Pilots carry a 410 g radio transmitter by a bar at the top of its back; allow 20 N for a snatch. Two seats in the plastic back, 86 mm apart, are round sockets 4.2 mm in diameter with their floors 3 mm below the surface. An M2.5 × 6 screw comes through each 2 mm floor from inside. The case goes on 34 mm above the seats, and the bar shouldn't stand higher than that. Fingertips need about 10 mm behind the case. The finish should stand sweat and outdoor use. One per transmitter, 2,000 a year.

The sockets ask for a 4 mm rod, and a single bent rod needs no joints. I take C45 steel, chrome plated against sweat. From each seat it runs 15 mm straight back, then 32 mm up, and across between the two sides. That leaves 10 mm between bar and case for the fingertips, and the bar's upper edge ends level with the case.

All bends have an 8 mm radius, so one former makes them. The end legs keep 7 mm straight, enough for an axial M2.5 thread 4.7 mm deep; the screw uses 4 mm of it. Even as a simply supported beam the cross bar sees 20 × 86 / 4 = 430 N mm, or 430 / 6.3 = 68 MPa. At a threaded end half the load acts up to 32 mm out, when the bar is pulled straight back: 320 / 5.3 = 60 MPa. The wall round the thread is only 0.75 mm, so the ends are drilled in a jig.

The model, in CadQuery:

```python
"""Handle, in the transmitter's axes: y runs up the case and z out of its front. The seats' floors lie at y = 145, z = -37, and the back's surface at z = -40."""

import cadquery as cq

SIDES = (1, -1)
HANDLE_X, HANDLE_Y, HANDLE_Z, HANDLE_TOP, HANDLE_D, HANDLE_R, HANDLE_SEAT, HANDLE_THREAD = 43, 145, -52, 177, 4, 8, -37, 4.7
HANDLE_PATH = [(s * HANDLE_X, y, z) for s in SIDES for y, z in ((HANDLE_Y, HANDLE_SEAT), (HANDLE_Y, HANDLE_Z), (HANDLE_TOP, HANDLE_Z))[::s]]

path = cq.Wire.makePolygon([cq.Vector(*p) for p in HANDLE_PATH]).fillet(HANDLE_R)
ends = [(0, 0), (-2 * HANDLE_X, 0)]

handle = (
    cq.Workplane("XY", origin=HANDLE_PATH[0])
    .circle(HANDLE_D / 2)
    .sweep(path)
    .pushPoints(ends)
    .hole(2 * 1.25, HANDLE_THREAD)
    .pushPoints(ends)
    .hole(2 * 1.025, HANDLE_THREAD + 1)
)

result = handle
```
